- Stator of a two-phase stepper motor: 200 full steps a turn, 0.55 N·m holding torque, up to 750 rpm.
- Rotor, on the motor's axis (the datum): Ø34.88 mm, 50 teeth, 14.5 mm long, air gap 0.06 mm. It can float 0.5 mm rearward.
- A bell at each end centres in this part's bore with a Ø34.99 register, 1.3 mm deep. The bells are 56.4 mm square and flush with it.
- Four M3 tie screws pass through at (16.2, −24.7) mm and its quarter turns.
- M4 mounting screws with 7 mm heads pass along the corners, on a 47.14 mm square.
- Four coils a phase, each 36 turns of 0.63 mm wire over 0.85 mm liners. The winding needle works from the bore and needs over 3 mm between pole tips.
- Its outside is the motor's skin: indoors, dusty, up to 40 °C.
- 10,000 a year.

The rotor's tooth pitch is 360 / 50 = 7.2°. Eight poles 45° apart stand 6.25 pitches from each other, so changing phase moves the rotor a quarter pitch, 1.8°. Each pole has five teeth. A sixth would leave about 1.8 mm for the needle; five leave 4.1 mm.

At 750 rpm the flux alternates at 750 / 60 × 50 = 625 Hz, and eddy currents would heat and brake solid iron. So 37 sheets of 0.5 mm electrical steel are stamped and interlocked. Sheet edges don't line up well enough for a 0.06 mm gap, so the bore is honed to 35 mm after stacking. It stays bare; the outside is painted against rust.

The height is 14.5 + 2 × 1.3 + 2 × 0.7 = 18.5 mm, which keeps the floating rotor 0.2 mm off the rear register.

A 4.8 mm neck's flux splits two ways, so the yoke needs 2.4 mm and has 2.6 mm at the flat sides. The corners are cut back 4.3 mm round the mounting screws' axes, 0.8 mm clear of their heads.

The part in CadQuery (millimetres):

```python
"""Stator stack."""

import math

import cadquery as cq

FRAME = 56.4
BOLT_SQUARE = 47.14
STACK_H = 18.5
RELIEF_R = 4.3
LOBE_R = 2
TIE_AT = (16.2, -24.7)
TIE_HOLE = 3.4
SHEET, SEAM_W, SEAM_DEPTH = 0.5, 0.15, 0.05  # the stator's sheets, and the seams that their rolled edges leave
POLES, POLE_TEETH, ROTOR_TEETH = 8, 5, 50
BORE = 35
TOOTH_GAP = 1.3
TOOTH_DEPTH = 0.8
SHOE, YOKE, NECK, MOUTH = 19.1, 25.6, 4.8, 4.1
EDGE = 0.3
x, y = TIE_AT
TIES = [(x, y), (-y, x), (-x, -y), (y, -x)]


def body(height, inset=0):
    """The square of stator and bells, its corners relieved for the mounting screws, drawn in by inset."""
    relief = FRAME - BOLT_SQUARE + 2 * (RELIEF_R + inset)
    reliefs = (
        cq.Workplane()
        .rarray(FRAME, FRAME, 2, 2)
        .rect(relief, relief)
        .extrude(height)
        .edges("|Z")
        .fillet(RELIEF_R + inset)
    )
    return (
        cq.Workplane()
        .rect(FRAME - 2 * inset, FRAME - 2 * inset)
        .extrude(height)
        .cut(reliefs)
        .edges("|Z")
        .filter(lambda e: max(abs(e.Center().x), abs(e.Center().y)) > FRAME / 2 - EDGE)
        .fillet(LOBE_R - inset)
    )


def octagon(apothem):
    radius = apothem / math.cos(math.pi / POLES)
    angles = [math.pi * (2 * i + 1) / POLES for i in range(POLES)]
    return [(radius * math.cos(a), radius * math.sin(a)) for a in angles]


def slots():
    """The eight winding slots."""
    necks = cq.Workplane().polarArray(YOKE, 0, 360, POLES).rect(YOKE, NECK).extrude(STACK_H)
    return (
        cq.Workplane()
        .polyline(octagon(YOKE))
        .close()
        .polyline(octagon(SHOE))
        .close()
        .extrude(STACK_H)
        .cut(necks)
        .edges("|Z")
        .fillet(EDGE)
    )


# eight poles of five teeth; the sheets are drawn as one solid with their seams outside
stack = (
    body(STACK_H)
    .cut(cq.Workplane().circle(BORE / 2).extrude(STACK_H))
    .cut(slots())
    .polarArray(SHOE, 180 / POLES, 360, POLES)  # mouths for the winding needle
    .rect(7, MOUTH)
    .cutBlind(STACK_H)
    .pushPoints(TIES)
    .circle(TIE_HOLE / 2)
    .cutBlind(STACK_H)
)

pitch = 360 / ROTOR_TEETH
for i in range(POLE_TEETH - 1):
    stack = (
        stack.polarArray(BORE / 2, pitch * (i - (POLE_TEETH - 2) / 2), 360, POLES)
        .slot2D(2 * TOOTH_DEPTH, TOOTH_GAP)
        .cutBlind(STACK_H)
    )

seam = cq.Workplane().circle(FRAME).extrude(SEAM_W).cut(body(SEAM_W, SEAM_DEPTH))
seams = (
    cq.Workplane()
    .pushPoints([(0, 0, SHEET * i - SEAM_W / 2) for i in range(1, round(STACK_H / SHEET))])
    .eachpoint(lambda loc: seam.val().moved(loc))
)

result = stack.cut(seams)
```
